Please design the hollow motor shaft for our largest arm joint. Positions run along the axis from the rear face of the front bearing, forward positive.

Two 6801 bearings (12 × 21 × 5, inner ring 14.9 across at its rim) sit at 0 to 5 and −21 to −16, their inner rings turning with the shaft. The motor's magnet ring, bore 33, lies from −15.5 to −3.5; the windings ahead of it leave 44 mm free. The reducer's wave generator has a 12 mm bore with a flat 5.53 mm from the axis, from 5 to 13, where a seal begins. Behind, a brake hub with an 11 mm bore covers −25 to −21.5; another bearing starts at −25.

An 8 mm cable tube runs right through at a different speed and must not touch. Expect 0.75 N·m and 3,200 rpm. We need 160 a year.

Everything slides on from the two ends, so the diameters step down from the middle. The largest is a 35 mm collar, which stops the magnet ring at −3.5. Its seat is 32.97 mm, leaving 0.03 for retaining compound.

The shoulders beside the bearings are 14.5 mm, so they touch only the inner rings. The journals are 12.01 for a light press. Ahead of the front one the shaft drops to 11.97, so the wave generator slips on and is bonded, and a milled flat drives it. The tail is 11.02, a press fit in the brake hub, and ends 0.2 short of the next bearing.

A 9 mm bore leaves 0.5 all round the cable tube. That makes the tail's wall only 1 mm, but 0.75 N·m puts just 5 MPa in it. The shaft is turned from 303 bar in two set-ups; 303 cuts freely and needs no coating.

CAD program (FreeCAD, mm):

```python
"""Rotor shaft 20. Its z points forward; the front bearing's rear face, from which the brief measures, is at z = -38."""

import FreeCAD as App
import Part
from FreeCAD import Vector


def lathe(profile, edge):
    """Revolves a half section of (diameter, z) about Z, and breaks its square outside corners."""
    points = [Vector(d / 2, 0, z) for d, z in profile]
    turn = sum(a.cross(b).y for a, b in zip(points, points[1:] + points[:1]))
    broken = []
    for before, p, after in zip(points[-1:] + points[:-1], points, points[1:] + points[:1]):
        a, b = before - p, after - p
        if abs(a.dot(b)) < 1e-9 and b.cross(a).y * turn > 0 and min(a.Length, b.Length) > 2.2 * edge:
            broken += [p + a * (edge / a.Length), p + b * (edge / b.Length)]
        else:
            broken.append(p)
    face = Part.Face(Part.makePolygon(broken + broken[:1]))
    return face.revolve(Vector(0, 0, 0), Vector(0, 0, 1), 360)


# One size of arm joint. Its z points out of the housing, from the seam at z = 0.
roller = (18, 48, 11)  # crossed roller bearing: bore, rollers' circle, width
spline = (70, 62, 7.5, 12)  # circular spline: outside, bolt circle, width, screws
cup = 21.5  # flexspline, from its boss to the circular spline
motor = (60, 43, 33, 12)  # stator outside, stator bore, rotor bore, stack

ROLLER_TOP = 6
MOTOR_WALL, WINDING, REAR_PLATE = 4, 3, 4.5
ROTOR_BEARING = (12, 21, 5)  # 6801, sealed (2RZ) and greased for life: they keep the reducer's grease from motor and brake
PRESS = 0.02
BOND = 0.03
SHAFT_BORE = 9
SHAFT_FLAT = 5.5
SHAFT_SHOULDER = 14.5
HUB_BORE = 11
HUB_Z = (REAR_PLATE - 1.5, -0.5)  # from the pole face: the hub's front, the bearing's shoulder

roller_z = ROLLER_TOP - roller[2]
spline_z = roller_z - cup
motor_z = spline_z - spline[2]
stack_z = motor_z - MOTOR_WALL - 0.5 - WINDING
rear_z = stack_z - motor[3] - WINDING - 1.5
brake_z = rear_z - REAR_PLATE


def make_rotor_shaft():
    journal, end, seat, stack_end = ROTOR_BEARING[0] + PRESS / 2, ROTOR_BEARING[0] - BOND, motor[2] - BOND, stack_z - motor[3]
    hub, shoulder, tail = HUB_BORE + PRESS, brake_z + HUB_Z[0], brake_z + HUB_Z[1] + 0.2  # the hub's press fit carries 3 N m
    shaft = lathe([
        (SHAFT_BORE, spline_z + 1.5), (end, spline_z + 1.5), (end, motor_z + 1), (journal, motor_z + 0.5), (journal, motor_z - MOTOR_WALL),
        (SHAFT_SHOULDER, motor_z - MOTOR_WALL), (SHAFT_SHOULDER, stack_z + 1.5),
        (motor[2] + 2, stack_z + 1.5), (motor[2] + 2, stack_z), (seat, stack_z), (seat, stack_end), (SHAFT_SHOULDER, stack_end), (SHAFT_SHOULDER, rear_z + 4),
        (journal, rear_z + 4), (journal, shoulder), (hub, shoulder), (hub, tail), (SHAFT_BORE, tail),
    ], 0.2)
    flat = Part.makeBox(8, 7 - SHAFT_FLAT, spline_z + 2 - (motor_z + 1), Vector(-4, SHAFT_FLAT, motor_z + 1))
    return shaft.cut(flat)  # drives the wave generator


result = make_rotor_shaft()
Part.show(result)
```
